A jack's release valve is worked from the top of its handle, and this is what the hand turns. Clockwise shuts the valve; three turns open it fully. Allow 3 N·m, with oily gloves.

The handle is a tube, 32 mm outside and 25 mm inside, and its top end is the datum. A steel rod, a 10 mm hexagon, stands 30 mm out of it on the axis. It has an M5 tapped cross hole 8 mm above the datum, for an M5 × 25 screw put in from the side. The part has to turn on the tube's end without wobbling off it and keep dirt out of the tube. The crossbar for the hands passes 14 mm below the datum. It will be dropped on concrete and splashed with brake fluid and fuel. 2,000 a year.

I mould it in black nylon 6 with 30% glass fibre, which stands fuel and brake fluid, and gives the flutes and the hexagon socket without machining; only the side hole is drilled. Bakelite would do that too, but it is brittle: dropped on concrete with the steel handle's weight behind it, the knob would chip or crack. The nylon is far tougher, though the outer wall, nearly 9 mm at its thickest, may sink a little.

It is 46 mm across and 43 high, so 3 N·m is about 130 N at the rim. Twelve flutes keep oily gloves from slipping, and the body narrows from its widest place, 10 mm up, toward both ends, which is also the draft.

The torque goes through a hexagon socket, 10.6 mm across flats and 32 deep, so the screw only has to hold the knob on. Its 5.5 mm hole lies 8 mm above the tube's end, and a web 11 mm wide backs it between the hub and the outer wall.

Underneath, a 4 mm skirt fits over the tube with 0.7 mm of clearance, which keeps the knob central and dirt out. It stops 10 mm above the crossbar. The body is cored out round the hub to avoid a thick, slow-cooling lump.

The model, in OpenSCAD:

```openscad
// Knob, moulded in black nylon 6 with 30% glass fibre, with z up from the skirt's lower rim;
// the handle tube's end, the datum, is at z = KNOB_SKIRT.

$fn = 96;

HANDLE_D = 32;
KNOB_D = 46;
KNOB_H = 43;
KNOB_WAIST = 10;
KNOB_SKIRT = 4;
KNOB_FLUTES = 12;
KNOB_SCREW_Z = 12;
ROD_AF = 10;
KNOB_SCREW_M = 5;

eps = 0.01;

// points of an arc of radius r that rounds the corner q between p and s
function fillet(p, q, s, r, n = 24) =
    let (
        u = (p - q) / norm(p - q),
        v = (s - q) / norm(s - q),
        half = acos(u * v) / 2,
        c = q + (u + v) / norm(u + v) * r / sin(half),
        from = q + u * r / tan(half) - c,
        to = q + v * r / tan(half) - c,
        a = atan2(from[1], from[0]),
        sweep = (atan2(to[1], to[0]) - a + 540) % 360 - 180
    )
    [for (i = [0:n]) c + r * [cos(a + sweep * i / n), sin(a + sweep * i / n)]];

module knob_profile() {
    r = KNOB_D / 2;
    top = KNOB_D / 2 - 3.5;
    skirt = HANDLE_D / 2 + 0.7;

    waist = [r, KNOB_WAIST];
    core_bottom = [9.5, KNOB_SKIRT + 1];
    core_top = [10.5, KNOB_H - 6];
    wall_top = [13.5, KNOB_H - 6];
    wall_bottom = [14.5, KNOB_SKIRT];

    polygon([
        [skirt + 0.1, 0], [r - 3.5, 0], waist,
        each fillet(waist, [top, KNOB_H], [0, KNOB_H], 3),
        [0, KNOB_H], [0, KNOB_SKIRT + 1], core_bottom,
        each fillet(core_bottom, core_top, wall_top, 1),
        each fillet(core_top, wall_top, wall_bottom, 1),
        wall_bottom, [skirt, KNOB_SKIRT],
    ]);
}

// a web that bears the screw
module web() {
    size = [11, HANDLE_D - 1];
    h = KNOB_H - KNOB_SKIRT - 6;
    inset = 2 * h * tan(1);

    translate([0, 0, KNOB_H - 5])
        mirror([0, 0, 1])
            linear_extrude(h, scale = [1 - inset / size[0], 1 - inset / size[1]])
                square(size, center = true);
}

module flutes() {
    for (i = [0:KNOB_FLUTES - 1])
        rotate((i + 0.5) * 360 / KNOB_FLUTES)
            translate([KNOB_D / 2 + 1.8, 0, KNOB_WAIST + 3])
                rotate([0, -6, 0])
                    cylinder(r = 3.5, h = KNOB_H);
}

// socket for the rod
module socket() {
    h = KNOB_H - KNOB_SKIRT - 7;
    apothem = (ROD_AF + 0.6) / 2;

    translate([0, 0, KNOB_SKIRT + 1 - eps])
        cylinder(
            h = h + eps,
            r1 = apothem / cos(30),
            r2 = (apothem - h * tan(0.5)) / cos(30),
            $fn = 6
        );
}

module knob_blank() {
    difference() {
        union() {
            rotate_extrude() knob_profile();
            web();
        }
        flutes();
        socket();
    }
}

module screw_hole() {
    translate([0, 0, KNOB_SCREW_Z])
        rotate([-90, 0, 0])
            cylinder(d = KNOB_SCREW_M + 0.5, h = KNOB_D);
}

difference() {
    knob_blank();
    screw_hole();
}
```
